Parts in plastic sticks are shaken toward the pick point by a tray on two leaf springs. Design the tray. Measure from its top face, front to rear from the pick line (minus is toward the operator), and across from the middle.

Attached from below are the leaves, with M4 places at ±55 across, at -161 and -431, and a vibrator with M3 threads on the middle line at -265 and -305. On top sit a nest, M3 at ±46, +13; and five blocks, M4 at 0 and ±66, -456, and at ±66, -203.

The walls beside the tray are 178 mm apart, and it must swing free of them. A fixed axle begins at +27, and a fixed 8 mm rod crosses under the tray at -78, its top 17.5 mm below the tray's top face. Everything on the leaves weighs 1.6 kg and swings at 36 Hz; the tray itself must not flex at that rate. 300 a year.

A light, stiff channel suits this: 5052 sheet, 1.5 mm, laser-cut and bent twice.

It is 173 mm wide, which leaves 2.5 mm to each wall, and 503 mm long, ending 4 mm before the axle. The edges turn down 15 mm, to 2.5 mm above the rod. That raises the section from about 49 to 2,600 mm⁴, some fifty times the flat sheet. With the whole 1.6 kg in the middle of the 270 mm between the leaves it sags 0.036 mm, which means about 80 Hz. That is clear of the 36 Hz drive; the rear overhang is to be checked on the first tray.

The top stays flat for the nest and blocks. Four 4 mm holes take self-clinching studs for the leaves, so their nuts go on from below. The other nine are plain clearance holes for M3 and M4.

The part in CadQuery (millimetres):

```python
"""Stick tray."""

import math
import cadquery as cq

THIN = 1.5
NOZZLE_Y = 190
MAGAZINE_IN = 90.5
STICK_Z = 914.5
STICK_X = (-46, -22, 22, 46)
STICK_TRAY_Y = (-290, 213)
STICK_FLANGE = 15
STICK_SLOPE = 3
STICK_HALF = MAGAZINE_IN - 4
PLATE_BLOCKS = {"Front": (-456, (-66, 0, 66)), "Rear": (-202, (-66, 66))}
THROW_Y = (-230, 40)
CLEARANCE = {3: 3.4, 4: 4.5}  # hole diameters for M3 and M4 screws
STUD_SHANK = 4  # self-clinching stud M4, and its hole

THROW_STUDS = [(side * 55, y - 11) for y in THROW_Y for side in (-1, 1)]
NEST_SCREWS = [(x, NOZZLE_Y + 13) for x in STICK_X[::3]]
VIBRATOR_Y = sum(THROW_Y) / 2
VIBRATOR_SCREWS = [(0, VIBRATOR_Y + side * 20) for side in (-1, 1)]
PLATE_BLOCK_SCREWS = [
    (x, NOZZLE_Y - 8 + (s + 7) * math.cos(math.radians(STICK_SLOPE)))
    for s, xs in PLATE_BLOCKS.values()
    for x in xs
]


def make_stick_tray():
    """A channel on two leaning leaves. The vibrator swings it at their 36 Hz; it rises as it goes back, and so throws the parts toward the nest.
    Drawn where it stands in the machine: the pick line is at y = 190, the top face at z = 914.5, and the operator toward -y."""
    length = STICK_TRAY_Y[1] - STICK_TRAY_Y[0]
    base = cq.Workplane("XY", origin=(0, STICK_TRAY_Y[0], STICK_Z - STICK_FLANGE))
    inside = (
        base.box(2 * (STICK_HALF - THIN), length, STICK_FLANGE - THIN, centered=(True, False, False))
        .edges("|Y and >Z")
        .fillet(THIN)
    )
    channel = (
        base.box(2 * STICK_HALF, length, STICK_FLANGE, centered=(True, False, False))
        .edges("|Y and >Z")
        .fillet(2 * THIN)
        .cut(inside)
    )
    return (
        channel.copyWorkplane(cq.Workplane("XY", origin=(0, 0, STICK_Z)))
        .pushPoints(THROW_STUDS)
        .hole(STUD_SHANK)
        .pushPoints(NEST_SCREWS + VIBRATOR_SCREWS)
        .hole(CLEARANCE[3])
        .pushPoints(PLATE_BLOCK_SCREWS)
        .hole(CLEARANCE[4])
    )


result = make_stick_tray()
```
